An underwater vehicle's foam float is held down by four M6 screws. Each screw needs a piece that carries its clamping force past the foam.

- Heights are from the flat, hard seat that the screw threads into.
- The float's hole is 10.2 mm wide at the bottom and 10.6 mm at the top. It opens at height 19 mm into a recess with a flat floor 18.4 mm across, 7 mm below the float's top.
- The screw's head is 10.5 mm across. Its tension is 500 N, and a locking patch holds it.
- In water the float pulls up with about 15 N at each screw. The foam must be held but not crushed.
- Salt water, -10 to 40 °C.
- 480 a year.

The screw's force has to go from its head to the seat without passing through the foam. A flanged sleeve does that. Its neck is 19 mm long, so the flange just meets the recess floor when the foot stands on the seat, and further tightening loads only the sleeve.

Acetal doesn't corrode and turns cleanly. The whole piece comes from 3/4 inch rod in one chucking. The neck is 10 mm outside with a 6.6 mm bore. A 0.5 mm chamfer leads the foot into the foam and leaves 29 mm² there, so 500 N gives 17 MPa, which acetal bears.

The flange is 18 mm across and 2 mm thick. It spreads the float's 15 N over about 165 mm² of foam, or 0.09 MPa.

CAD program (FreeCAD, mm):

```python
"""Float sleeve. Limits the squeeze on the foam."""

import FreeCAD as App
import Part
from FreeCAD import Vector

CLEAR = {3: 3.4, 4: 4.5, 5: 5.5, 6: 6.6}
FLOAT_TOP = 233.0
DISH_DEPTH = 7.0
SLEEVE_D, SLEEVE_FLANGE_D, SLEEVE_FLANGE_T = 10.0, 18.0, 2.0
CAP_TOP = 207.0


def turned(corners):
    """Revolves (radius, z) corners about z."""
    points = [Vector(r, 0, z) for r, z in corners]
    profile = Part.Face(Part.makePolygon(points + points[:1]))
    return profile.revolve(Vector(0, 0, 0), Vector(0, 0, 1), 360)


SLEEVE_L = FLOAT_TOP - DISH_DEPTH + SLEEVE_FLANGE_T - CAP_TOP

inner, neck = CLEAR[6] / 2, SLEEVE_L - SLEEVE_FLANGE_T
result = turned([(inner, 0), (SLEEVE_D / 2 - 0.5, 0), (SLEEVE_D / 2, 0.5), (SLEEVE_D / 2, neck), (SLEEVE_FLANGE_D / 2, neck),
                 (SLEEVE_FLANGE_D / 2, SLEEVE_L), (inner, SLEEVE_L)])

Part.show(result)
```
